If a robot's controller fails, something on the turret must strike a fixed steel tongue and end the turn. This part is the striker.
- Datum: the turret's flat underside and turning axis.
- It sits in the turret at 125 mm radius, in a solid iron boss 60 mm across and more than 50 mm deep.
- The tongue lies opposite it at mid-range, from 2 to 22 mm below the underside, and is about 17 mm wide at that radius.
- The turret must turn 170° each way before they touch.
- Below the underside, turning and fixed neighbours leave room between radii of 111 and 140 mm.
- Force: 9.8 kN from the drive, 28 kN in a runaway, from either side. It must survive both.
- It is never removed. Greasy, indoors.
- 400 a year.

A runaway bends the striker like a short cantilever: 28 kN at 11.5 mm below the turret makes 322 N m. A 22 mm round pin then sees 308 MPa, and a 16 mm one would see 800. Quenched and tempered 42CrMo4 yields above 600 MPa, so 22 mm in that steel stays straight.

The angle agrees. At 125 mm radius, half the tongue and half the pin add up to 19.5 mm, or 9°, so they meet at 171°, just after the working range. The pin also keeps 3 mm or more from its neighbours on both sides.

It is turned from bar and ground 0.03 mm over its 22 mm hole for a press fit. It stands 45 mm in the iron, twice its diameter, and 21 mm out, which covers 19 mm of the tongue's depth. Both ends have a 1 mm chamfer, so either one can go in first.

The part in FreeCAD (millimetres):

```python
"""Stop pin, about its own axis, 125 mm from the turning axis. z = 0 is the turret's underside, and +z points down, out of the turret."""

import FreeCAD as App
import Part
from FreeCAD import Vector

PRESS = 0.03  # interference of the ground pin in its reamed hole


def rod(d, z0, z1, lead_in=(0, 0)):
    """Adds a round step along z, with a chamfer at either end."""
    step = Part.makeCylinder(d / 2, z1 - z0, Vector(0, 0, z0))
    for z, size in zip((z0, z1), lead_in):
        if size:
            rim = [e for e in step.Edges if abs(e.BoundBox.ZMin - z) < 1e-3 and abs(e.BoundBox.ZMax - z) < 1e-3]
            step = step.makeChamfer(size, rim)
    return step


TURN_STOP_Z = 141
TURRET_Z = 163
STOP_PIN_SEAT = (22, 45)
PIN_LENGTH = TURRET_Z - TURN_STOP_Z - 1

d, seat = STOP_PIN_SEAT
pin = rod(d + PRESS, -seat, PIN_LENGTH, (1, 1))

result = pin
Part.show(result)
```
